- Gear wheel in the fast half of a servo's train; it takes a 4 to 1 step. Datum: its underside, z up.
- Driven by a brass pinion at 12 mm centres: 12 teeth, module 0.4, 20°, profile shift +0.3.
- Pressed from below onto a hardened steel stub, 5.02 mm across and 2.15 mm long, that ends in a shoulder on top.
- Other wheels turn below z -0.7 and above z 2.7. The shaft can float, so keep 0.6 mm free on both sides.
- Torque at stall 0.19 N m; speed about 1,040 rpm, reversing constantly.
- Runs in light grease. Teeth cannot be ground.
- Yearly need: 20,000.

Centres and ratio give 48 teeth at module 0.4, with a shift of -0.3 to match the pinion. The tips come to 19.8 mm.

Stall puts only 0.19 / 0.0096 = 20 N on the teeth, so steel is not needed. 7075 aluminium is strong enough, hobs easily, and adds little inertia to a shaft that keeps reversing.

The face is 2 mm. That leaves 0.7 mm to the wheel on each side, and the load over face and module is only 20 / (2 x 0.4) = 25 MPa before the tooth's form is counted. It is a plain disc with no hub, since the stub centres it over most of its thickness.

The bore is reamed to 5.0 mm, a 0.02 mm press on the stub, and the teeth are hobbed from that bore so that they run true. Its top edge has a 0.15 mm chamfer, which clears the corner at the shoulder. The tooth thickness is reduced by 0.035 mm for backlash.

The part in CadQuery (millimetres):

```python
"""Second wheel."""

import math
import cadquery as cq

MODULE = {1: 0.4, 2: 0.4, 3: 0.5, 4: 0.6, 5: 0.8}  # by mesh, from the motor on
WHEEL_TEETH = {1: 38, 2: 48, 3: 36, 4: 28, 5: 28}
FACE = {1: 1.6, 2: 2, 3: 2.5, 4: 3.5, 5: 5}
PRESSURE_ANGLE = 20
SHIFT = 0.3  # plus on the pinions, minus on the wheels
BACKLASH = 0.035  # off each gear's teeth, so that no mesh runs tight between its moulded centres
TOOTH_CHAMFER = 0.15
WHEEL_BORE = {1: 4, 2: 5}


def polar(radius, angle):
    return radius * math.cos(angle), radius * math.sin(angle)


def tip_d(module, teeth, shift):
    return module * (teeth + 2 + 2 * shift)


def half_tooth(module, teeth, shift, thinning, radius):
    """Half the angle that an involute tooth takes up at a radius."""
    pressure = math.radians(PRESSURE_ANGLE)
    local = math.acos(min(1, module * teeth / 2 * math.cos(pressure) / radius))
    at_pitch = (math.pi / 2 + 2 * shift * math.tan(pressure) - thinning / module) / teeth
    return at_pitch + math.tan(pressure) - pressure - math.tan(local) + local


def tooth_gaps(mesh, teeth, shift, length):
    """All the gaps of a spur gear, round at the root; a tooth points along +x."""
    module, thinning = MODULE[mesh], BACKLASH
    root_r = module * (teeth / 2 - 1.25 + shift)
    start_r = max(module * teeth / 2 * math.cos(math.radians(PRESSURE_ANGLE)), root_r + 0.3 * module)
    end_r = tip_d(module, teeth, shift) / 2 + 0.1 * module
    radii = [start_r + (end_r - start_r) * (k / 4) ** 1.5 for k in range(5)]
    flank = [polar(r, math.pi / teeth - half_tooth(module, teeth, shift, thinning, r)) for r in radii]
    other = [(x, -y) for x, y in flank]
    gap = (
        cq.Workplane("XY")
        .moveTo(*flank[0])
        .spline(flank[1:], includeCurrent=True)
        .lineTo(end_r + module, 0)
        .lineTo(*other[-1])
        .spline(other[-2::-1], includeCurrent=True)
        .threePointArc((root_r, 0), flank[0])
        .close()
        .extrude(length)
        .val()
    )
    return (
        cq.Workplane("XY")
        .polarArray(0, 180 / teeth, 360, teeth)
        .eachpoint(lambda loc: gap.moved(loc))
    )


def disc_profile(diameter, length):
    """The outside of a plain gear blank as (radius, z), both edges chamfered."""
    r, c = diameter / 2, TOOTH_CHAMFER
    return [(r - c, 0), (r, c), (r, length - c), (r - c, length)]


def gear(profile, bore, mesh, teeth, shift, mouth):
    """A turned blank with its teeth; mouth is the lead-in of its bore at the top."""
    length = profile[-1][1]
    blank = (
        cq.Workplane("XZ")
        .polyline([(bore / 2, 0), *profile, (bore / 2 + mouth, length), (bore / 2, length - mouth)])
        .close()
        .revolve(360, (0, 0, 0), (0, 1, 0))
    )
    return blank.cut(tooth_gaps(mesh, teeth, shift, length))


k = 2

result = gear(disc_profile(tip_d(MODULE[k], WHEEL_TEETH[k], -SHIFT), FACE[k]), WHEEL_BORE[k], k, WHEEL_TEETH[k], -SHIFT, TOOTH_CHAMFER)
```
